A sprung arm carries each drive wheel of our robot. Design the bracket that it hinges on; 80 a year.

Datum: the top of the 5 mm base plate, right under the hinge. The hinge pin is 12 mm, level, 48 mm up. The arm's end is 42 mm wide over its bush flanges, rounded to a 15 mm radius, and swings 5° each way. An upright spring rod with an M8 end stands 80 mm behind the pin and is anchored in this bracket. The spring pulls the rod up with 435 N at rest and about 710 N on a full bump.

A rubber stop, 15 mm high and 28 mm across, sits round the rod's foot. The level arm's underside is 33 mm up, and must sink 5 to 7 mm there before it touches. For service the bracket comes off with the arm, and must go back in line without any adjusting.

Pin and spring rod must keep their distance under load, so one piece holds both. I mill it from 6061-T6: the pin's holes are reamed in line through both cheeks.

The cheeks are 9.8 mm thick and 42.4 mm apart, which gives the arm 0.4 mm of side play. A small bevel at the top leads it in. The base is 12 mm thick, so the rubber stop's top lies 6 mm under the arm.

A tongue 42.4 mm wide runs back under the arm and has the M8 thread for the rod. The second pair of screws sits 28 mm ahead of the rod. At 710 N that is 20 N m, and about 34 MPa in the section left between screw and dowel holes.

Four M6 screws come up through the plate. Two 6 mm dowels, 60 mm apart, bring the bracket back to the same line. Where tongue and cheeks meet, the corners have a 9 mm radius.

CAD program (FreeCAD, mm):

```python
"""Pivot bracket."""

import FreeCAD as App
import Part
from FreeCAD import Vector

SIDES = (-1, 1)
DOWEL = 6
BASE_T = 5
PLATE_Z = 27
PLATE_TOP = PLATE_Z + BASE_T
WHEEL_D = 160
AXLE_Z = WHEEL_D / 2
ARM_H = 30
ARM_FILLET = 10
PIN_D = 12
FORK_W, FORK_GAP, FORK_L, FORK_BASE, FORK_CHAMFER, FORK_LEAD_IN, FORK_TONGUE = 62, 42.4, 36, 12, 8, 1, 94
FORK_H = AXLE_Z - PLATE_TOP + ARM_H / 2
FORK_ROWS = (-8, 52)
FORK_HOLES, FORK_DOWELS = [(side * 13, y) for y in FORK_ROWS for side in SIDES], [(0, y) for y in FORK_ROWS]
SPRING_ARM = 80


def prism(points, direction):
    face = Part.Face(Part.makePolygon(points + points[:1]))
    return face.extrude(direction)


def holes(places, d):
    return [Part.makeCylinder(d / 2, FORK_BASE + 2, Vector(x, y, -1)) for x, y in places]


cheek = [
    (-FORK_L / 2, 0),
    (FORK_L / 2, 0),
    (FORK_L / 2, FORK_H - FORK_CHAMFER),
    (FORK_L / 2 - FORK_CHAMFER, FORK_H),
    (-FORK_L / 2 + FORK_CHAMFER, FORK_H),
    (-FORK_L / 2, FORK_H - FORK_CHAMFER),
]
bracket = prism([Vector(-FORK_W / 2, y, z) for y, z in cheek], Vector(FORK_W, 0, 0))
bracket = bracket.cut(Part.makeBox(FORK_GAP, FORK_L, FORK_H, Vector(-FORK_GAP / 2, -FORK_L / 2, FORK_BASE)))

# leads the arm in between the cheeks
lead_in = [
    (-FORK_GAP / 2, FORK_H - FORK_LEAD_IN),
    (FORK_GAP / 2, FORK_H - FORK_LEAD_IN),
    (FORK_GAP / 2 + FORK_LEAD_IN, FORK_H),
    (-FORK_GAP / 2 - FORK_LEAD_IN, FORK_H),
]
bracket = bracket.cut(prism([Vector(x, -FORK_L / 2, z) for x, z in lead_in], Vector(0, FORK_L, 0)))

# the tongue carries the spring rod
base = Part.makeBox(FORK_W, FORK_L, FORK_BASE, Vector(-FORK_W / 2, -FORK_L / 2, 0))
tongue = Part.makeBox(FORK_GAP, FORK_TONGUE, FORK_BASE, Vector(-FORK_GAP / 2, 0, 0))
base = base.fuse(tongue).removeSplitter()
corners = [
    e for e in base.Edges
    if abs(abs(e.CenterOfMass.x) - FORK_GAP / 2) < 0.01 and abs(e.CenterOfMass.z - FORK_BASE / 2) < 0.01
]
base = base.makeFillet(ARM_FILLET - 1, corners)
bracket = bracket.fuse(base).removeSplitter()

pin = Part.makeCylinder(PIN_D / 2, FORK_W + 2, Vector(-FORK_W / 2 - 1, 0, AXLE_Z - PLATE_TOP), Vector(1, 0, 0))
bracket = bracket.cut([pin] + holes(FORK_HOLES, 6) + holes(FORK_DOWELS, DOWEL) + holes([(0, SPRING_ARM)], 8))

result = bracket.removeSplitter()
Part.show(result)
```
